- The plate closes the underside of a vacuum gripper, carries its foam pad and meters air from each suction cell.
- Datum: plate centre. It sits in a recess 215.6 x 75.6 mm with 5.8 mm corner radii.
- Cells: 24, at 32 mm pitch in four rows. Rows y -24 and 8 start at x -88; rows y -8 and 24 start at x -72.
- An uncovered cell may leak at most 13 l/min at 0.28 bar. The air carries carton dust.
- Four M3 screws from above, on 202.4 x 62.4 mm, are its only hold. Posts above support it against suction.
- In blow-off, 0.06 bar pushes it down over 12,300 mm². A sponge gasket also presses down round the edge, and its 1.9 mm of squeeze must not be used up.
- Quantity: 2,000 a year.

Blow-off is the case that sets the thickness, because the plate then hangs on its corners. The push is 12,300 x 0.006 = 74 N. Taken as a beam over 202 mm, a 2 mm sheet bows 2.3 mm from this alone and opens the seal. At 3.04 mm the figure is 0.65 mm, which leaves room for the gasket's own push.

I choose 5052-H32 aluminium, laser-cut to 215 x 75 mm with 0.3 mm of play all round. A flat outline needs no tool.

Each cell gets a 1.3 mm hole. At 0.28 bar it leaks 1.33 mm² x 216 m/s x 0.65, about 11 l/min. Much smaller holes would clog sooner. Leakage follows the diameter squared, so these holes are drilled, not lasered.

Four 4.2 mm holes, also drilled, take self-clinching M3 standoffs. They give the screws a longer thread than the sheet could.

CAD program (build123d, mm):

```python
"""Suction plate."""

from functools import cache
from build123d import *

PATTERN = (202.4, 62.4)
CORNERS = [(i * PATTERN[0] / 2, j * PATTERN[1] / 2) for i in (-1, 1) for j in (-1, 1)]
PLATE_L, PLATE_W, PLATE_R = 215, 75, 5.5
PLATE_T = 3.04  # hangs on its corners; gasket and blow-off together bow it 0.9 at most, half the gasket's squeeze
CELL_PITCH = 32
ROW_PITCH = 16
ROWS = 4
CELLS_IN_ROW = 6
CELLS = [((i - (CELLS_IN_ROW - 1) / 2 + (j % 2 - 0.5) / 2) * CELL_PITCH, (j - (ROWS - 1) / 2) * ROW_PITCH)
         for j in range(ROWS) for i in range(CELLS_IN_ROW)]
RESTRICTOR_D = 1.3
STANDOFF_D = 4.2


@cache
def make_suction_plate():
    with BuildPart() as plate:
        with BuildSketch():
            RectangleRounded(PLATE_L, PLATE_W, PLATE_R)
            with Locations(*CORNERS):
                Circle(STANDOFF_D / 2, mode=Mode.SUBTRACT)
            with Locations(*CELLS):
                Circle(RESTRICTOR_D / 2, mode=Mode.SUBTRACT)
        extrude(amount=PLATE_T)
    return plate.part


result = make_suction_plate()
```
